- An operator in chemical gloves opens and shuts a small diaphragm valve with this wheel, 1.5 turns from stop to stop.
- Datum: a shoulder on the valve's spindle, where the wheel rests; heights are upward.
- Spindle: a round seat, 16.08 mm across and 8 mm high, then a 9.94 mm square up to 22 mm, then a 9 mm round tip up to 32 mm.
- The valve's bonnet ends 6 mm below the datum when shut. The wheel rises 3 mm as it opens.
- At the tightest place a cabinet wall stands 61 mm from the axis, and fingers must pass between.
- Torque: about 1 N m, an estimate to be tested. The wheel must not come off when pulled.
- Surroundings: fumes and splashes of HCl, HF, KOH or H2O2. Metal would corrode.
- 200 a year, made without a mould.

The wheel needs a firm hold on the spindle without a metal screw, so turning and holding are kept apart.

- **Holding:** a 16 mm bore, 8 mm deep, is pressed onto the 16.08 mm seat.
- **Turning:** the 10 mm square hole above it takes the torque, so the press fit isn't twisted loose.
- **Size:** 54 mm across. At 1 N m the fingers push with 1,000 / 27 = 37 N in all, and 34 mm remain to the nearest wall.
- **Grip:** six flutes, each of 8 mm radius and 4 mm deep, give gloved fingers a hold. The edges are bevelled above and below.
- **Height:** 22 mm, which uses the full length of the seat and square.

I chose PVDF because it is stiffer than PP and keeps its press fit better. Strong KOH can crack it, so splashes must be rinsed off. The flutes are cut on the end of the bar; the wheel is then turned, parted off and broached.

The part in OpenSCAD (millimetres):

```openscad
// Handwheel. Heights count from the axis of the valve's ports:
// the spindle's shoulder, where the wheel rests, is at z = 78.

$fn = 96;

SQUARE = 10;
WHEEL_Z = [78, 100];
WHEEL_SEAT = 16;
WHEEL_SEAT_L = 8;
eps = 0.01;

low = WHEEL_Z[0];
high = WHEEL_Z[1];

// Revolves a half section of [radius, place along the axis].
module turned(points) {
    rotate_extrude() polygon(points);
}

module flutes(d, radius, count, z0, z1) {
    for (i = [0 : count - 1])
        rotate([0, 0, i * 360 / count])
            translate([radius, 0, z0 - eps])
                cylinder(d = d, h = z1 - z0 + 2 * eps);
}

difference() {
    turned([
        [0, low], [22, low], [27, low + 4], [27, high - 7],
        [20, high - 2], [12, high], [0, high]
    ]);
    flutes(16, 31, 6, low, high);
    translate([0, 0, low - eps])
        cylinder(d = WHEEL_SEAT, h = WHEEL_SEAT_L + eps);
    translate([-SQUARE / 2, -SQUARE / 2, low - eps])
        cube([SQUARE, SQUARE, high - low + 2 * eps]);
}
```
